This shaft carries an operator's cranking, 100 N at 200 mm radius, to the bevel pinion that raises a milling machine's knee. Distances run outward from the point where the bevel gears' axes cross: the pinion, bore 15 mm, runs from 33 to 64; a 6004 bearing (20 mm bore) follows to 76 and a 6204 (20 mm bore) sits from 348 to 362; then come a loose spacer to 366, a dial holder to 410 and a clutch to 438, all for 17 mm, and the crank's hub, which slides on the same 17 mm as far as a washer at 472, held by an M8 screw. Pinion, holder and clutch have 5 mm keyways, the shaft goes in from outside once pinion and inner bearing are in place, the outer end sees iron dust, and 2,500 are made a year.

Because the shaft is pushed in through a bearing and a pinion that are already there, its inner end steps down: 25 mm in the middle, 20 for the inner bearing, 15 for the pinion. The outer end steps from 25 to 20 and 17 mm, so the other pieces follow from outside. The 25 mm middle is bright C45 bar left at its own size, and its two shoulders locate the bearings at 76 and 348 mm. Both ends are turned, and the bearing seats ground in line.

The outer seat stops at 361.5 mm, half a millimetre inside the bearing's face, so the spacer bears on the inner ring and not on the step.

The cranking torque is 100 N x 0.2 m = 20 N m. At the 15 mm end that puts 2.7 kN on the key, or about 70 MPa on a keyseat wall of 15 x 2.6 mm, which C45 carries easily. All three keyseats are 20 mm long and 3 mm deep. An M8 hole in the end takes the washer's screw.

The model, in CadQuery:

```python
"""Crank shaft."""

import cadquery as cq

BEARING = {6004: (20, 42, 12), 6007: (35, 62, 14), 6008: (40, 68, 15), 6011: (55, 90, 18), 6203: (17, 40, 12), 6204: (20, 47, 14),
           6206: (30, 62, 16), 6306: (30, 72, 19), 6908: (40, 62, 12), 7204: (20, 47, 14), 7207: (35, 72, 17)}
KEY = {15: (5, 5, 3), 17: (5, 5, 3), 22: (6, 6, 3.5), 24: (8, 7, 4), 40: (12, 6, 3.9), 58: (16, 10, 6)}  # DIN 6885 by shaft: width, height, depth; 40 is the low form, for a hollow shaft
CRANK_BOSS = 362
CRANK_INNER = 64
BEVEL_BORES = (15, 22)
SEAT_D = 20
END_D = 17
HOLDER_L = 44


def stepped(start, *steps, edge=0.5):
    """A shaft along z from start, by (diameter, end) steps, with both ends chamfered."""
    shaft, z = cq.Workplane("XY"), start
    for d, end in steps:
        shaft = shaft.union(cq.Workplane("XY", origin=(0, 0, z)).circle(d / 2).extrude(end - z))
        z = end
    return shaft.faces("<Z or >Z").chamfer(edge)


def keyseat(d, middle, length):
    width, _, depth = KEY[d]
    return cq.Workplane("YZ", origin=(d / 2 - depth, 0, middle)).slot2D(length, width, 90).extrude(d)


CRANK_DIAL = CRANK_BOSS + 4
CRANK_CLUTCH = CRANK_DIAL + HOLDER_L
CRANK_END = CRANK_CLUTCH + 62
CRANK_SEATS = [(CRANK_INNER, CRANK_INNER + BEARING[6004][2]), (CRANK_BOSS - BEARING[6204][2], CRANK_BOSS - 0.5)]
CRANK_KEYS = [(BEVEL_BORES[0], 50, 20), (END_D, CRANK_DIAL + HOLDER_L / 2, 20), (END_D, CRANK_CLUTCH + 11, 20)]

inner, outer = CRANK_SEATS
shaft = stepped(34, (BEVEL_BORES[0], inner[0]), (SEAT_D, inner[1]), (25, outer[0]), (SEAT_D, outer[1]), (END_D, CRANK_END))
for seat in CRANK_KEYS:
    shaft = shaft.cut(keyseat(*seat))

result = shaft.cut(cq.Workplane("XY", origin=(0, 0, CRANK_END)).circle(8 / 2).extrude(-20))
```
